In the battery's control box, each pole of the string comes in at a panel socket and goes straight to a fuse. Design the conductor between the two. With y measured back from the panel's rear face and z up from the box's underside, the socket's contact has a flat rear face at y = 26 with an M8 thread at z = 83. The fuse's front blade, 20 wide, is bolted with M8 on an insulator whose top is at z = 51, y = 140; your part lies between blade and insulator. Both points share one x.

Current is 180 A continuous, at 2.5 A/mm² or less between the joints. The steel floor below is earthed, its top at z = 11, and bare live metal must keep 8 mm from it. Each box takes two, which makes 4,000 a year.

Two flat faces at right angles in one plane call for a simple angle: down behind the socket, then back to the insulator. Copper of 20 × 4 mm has 80 mm² and carries 180 A at 2.25 A/mm². It also matches the fuse blade's width, so the joint uses the whole blade.

The upright leg lies flat on the contact at y = 26 and ends 10 mm above its bolt. One bend of 4 mm inside radius leads into the level leg, which rests on the insulator at z = 51, 40 mm above the earthed floor. Both holes are 9 mm, and their clearance on M8 takes up small errors between panel and floor.

For 4,000 a year I cut the blank by laser and fold it once, with no tool to pay for. Tin plating protects the contact faces.

The part in FreeCAD (millimetres):

```python
"""Input bar. From a string socket to its fuse."""

import math
import FreeCAD as App
import Part
from FreeCAD import Vector

SIDES = (-1, 1)
CLEAR = {3: 3.4, 4: 4.5, 5: 5.5, 6: 6.6, 8: 9}  # clearance holes, ISO 273 medium
TRAY_T = 2
PLATE_T = 2
STRING_AT = {"plus": (-183, 83), "minus": (-115, 83)}
SOCKET_BACK = 28
DECK_T = 3
DECK_LIFT = 6
DECK_Z = TRAY_T + DECK_LIFT + DECK_T
BUS_W, BUS_T = 20, 4
INSULATOR_H = 40
BUS_Z = DECK_Z + INSULATOR_H
FUSE_Y = (140, 250)
SOCKET_BACK_Y = SOCKET_BACK - PLATE_T


def strip(middle, t, r=None):
    """Section of sheet t thick along a middle line, with the inside radius r (or t) at each bend."""
    r = r or t
    points = [Vector(0, *p) for p in middle]
    ways = [(b - a).normalize() for a, b in zip(points, points[1:])]
    lefts = [Vector(0, -w.z, w.y) * (t / 2) for w in ways]
    outlines = []
    for side in SIDES:
        edges = []
        at = points[0] + lefts[0] * side
        for k, corner in enumerate(points[1:-1]):
            reach = (r + t / 2) * math.tan(ways[k].getAngle(ways[k + 1]) / 2)
            start = corner - ways[k] * reach + lefts[k] * side
            end = corner + ways[k + 1] * reach + lefts[k + 1] * side
            inward = (ways[k + 1] - ways[k]).normalize()
            centre = corner + inward * math.hypot(reach, r + t / 2)
            mid = centre - inward * (start - centre).Length
            edges.append(Part.LineSegment(at, start).toShape())
            edges.append(Part.Arc(start, mid, end).toShape())
            at = end
        edges.append(Part.LineSegment(at, points[-1] + lefts[-1] * side).toShape())
        outlines.append(edges)
    first, last = [Part.LineSegment(points[k] - lefts[k], points[k] + lefts[k]).toShape() for k in (0, -1)]
    return Part.Face(Part.Wire(outlines[0] + [last] + outlines[1][::-1] + [first]))


def along_x(section, x0, x1):
    """Extrudes a section in (y, z) from x0 to x1."""
    return section.translated(Vector(x0, 0, 0)).extrude(Vector(x1 - x0, 0, 0))


def span(middle, size):
    return middle - size / 2, middle + size / 2


def pierce(shape, places, d, depth):
    """Round holes that reach depth to both sides of each place."""
    for point, axis in places:
        shape = shape.cut(Part.makeCylinder(d / 2, 2 * depth, point - axis * depth, axis))
    return shape


y, z, high = SOCKET_BACK_Y + BUS_T / 2, BUS_Z + BUS_T / 2, STRING_AT["plus"][1]
bar = along_x(strip([(y, high + BUS_W / 2), (y, z), (FUSE_Y[0] + BUS_W / 2, z)], BUS_T), *span(0, BUS_W))
bar = pierce(
    bar,
    [(Vector(0, y, high), Vector(0, 1, 0)), (Vector(0, FUSE_Y[0], z), Vector(0, 0, 1))],
    CLEAR[8],
    BUS_T,
)

result = bar
Part.show(result)
```
